A window stay's rod is locked in its tube by a hand-turned M5 screw. This piece sits on the tube's mouth and carries the screw's nut. Distances are from the point where the screw's axis crosses the rod's.

- The tube is 12.7 mm outside, knurled over its top 20 mm, and ends 6 mm above the screw's axis. A bush flange, 1 mm thick, lies on its end and must be trapped.
- The rod is 7.94 mm and slides out through the top.
- The nut is M5, 8 mm across flats and 4.7 mm thick.
- The hand knob's underside comes to 20 mm when clamped. It must not touch.
- A wall bracket stands 15 mm above the screw's axis when the window is shut, and may come 4 mm nearer. Its leg passes 9.6 mm from the rod's axis, opposite the knob.
- A blind passes 13 mm from the rod's axis, at right angles to the screw.
- Hard clamping pushes the nut outward with 1,000 N. A hand pushes the pane's lower edge with 150 N, 476 mm from the hinge. At full opening the two stays hold this on an arm of 95 mm, so each carries 375 N. The rod's stop then pushes the bush up against this piece.
- -30 to 60 °C, 20,000 a year.

The nut is pushed away from the rod, so it needs solid material outside it. I mould the head in PA6-GF30 round the nut, which lies from 9.3 to 14 mm out. Beyond it 4.5 mm of boss hold it in. The boss is a closed ring, 14 mm across. Less the nut's hexagon that is 98 mm², so 1,000 N gives 10 MPa. It ends at 18.5 mm, 1.5 mm short of the knob. The thread that the moulding pin leaves in the boss drags on a slack screw and keeps it from shaking out.

The sleeve is 17 mm across, 1.1 mm clear of the bracket's leg, and reaches 19.5 mm below the screw. Its straight socket is 12.65 mm, so the tube's knurl bites into it. The socket ends 1 mm above the tube and traps the flange. At full opening the flange pushes the head upward with 375 N. Over the 20 mm of knurl, 798 mm², that is 0.5 MPa, which is little for a knurl that bites.

The top narrows to a ribbed nose with a 9 mm hole for the rod. It ends 10 mm up, which leaves the bracket its 4 mm and 1 mm to spare.

The model, in FreeCAD:

```python
"""Clamp head. Pressed over the tube's mouth; the origin is on the knob's axis, which is +x."""

import FreeCAD as App
import Part
from FreeCAD import Vector
from math import cos, radians, sin, tan

DRAFT = 1
PRESS = 0.05
TUBE_D = 12.7
TUBE_FROM = 12
TUBE_L = 176
FLANGE_T = 1
NOSE_BORE = 9
HEAD_D, HEAD_BELOW, HEAD_ABOVE, NOSE_D, NOSE_L, NOSE_RIBS = 17, 19.5, 10, 12, 4, 8
CLAMP_AT, BOSS_D, BOSS_L = 182, 14, 18.5
CLAMP_D = 5
NUT_AF, NUT_T, NUT_SEAT = 8, 4.7, 14
TUBE_END = TUBE_FROM + TUBE_L
SOCKET_TOP = TUBE_END + FLANGE_T - CLAMP_AT

X = Vector(1, 0, 0)
Z = Vector(0, 0, 1)


def nut_in_head():
    corner = NUT_AF / 2 / cos(radians(30))
    points = [Vector(NUT_SEAT - NUT_T, corner * sin(radians(a)), corner * cos(radians(a))) for a in range(0, 360, 60)]
    return Part.Face(Part.makePolygon(points + points[:1])).extrude(X * NUT_T)


slope = tan(radians(DRAFT))
radius, shoulder = HEAD_D / 2, HEAD_ABOVE - NOSE_L
head = Part.makeCone(radius - HEAD_BELOW * slope, radius, HEAD_BELOW, Vector(0, 0, -HEAD_BELOW))
upper = Part.makeCone(radius, radius - shoulder * slope, shoulder)
nose = Part.makeCone(radius - shoulder * slope, NOSE_D / 2, NOSE_L, Vector(0, 0, shoulder))

rib_l = NOSE_L - 0.5
ribs = []
for i in range(NOSE_RIBS):
    angle = radians((180 + 360 * i) / NOSE_RIBS)
    at = Vector((NOSE_D / 2 + 0.5) * cos(angle), (NOSE_D / 2 + 0.5) * sin(angle), shoulder)
    ribs.append(Part.makeCone(1.2, 1.2 - rib_l * tan(radians(3 * DRAFT)), rib_l, at, Z))

boss = Part.makeCylinder(BOSS_D / 2, BOSS_L, Vector(0, 0, 0), X)
head = head.multiFuse([upper, nose, boss] + ribs).removeSplitter()

# The tube's knurl bites into a straight socket
socket_r = (TUBE_D - PRESS) / 2
bottom = Vector(0, 0, -HEAD_BELOW)
head = head.cut(Part.makeCylinder(socket_r, HEAD_BELOW + SOCKET_TOP, bottom))
head = head.cut(Part.makeCone(socket_r + 0.5, socket_r, 0.5, bottom))
head = head.cut(Part.makeCylinder(NOSE_BORE / 2, HEAD_ABOVE))

# The nut is moulded in on a threaded pin; the drag of the thread that this leaves in the boss keeps a slack knob from shaking out
head = head.cut(Part.makeCylinder(CLAMP_D / 2, BOSS_L, Vector(0, 0, 0), X))
head = head.cut(nut_in_head())

result = head.removeSplitter()
Part.show(result)
```
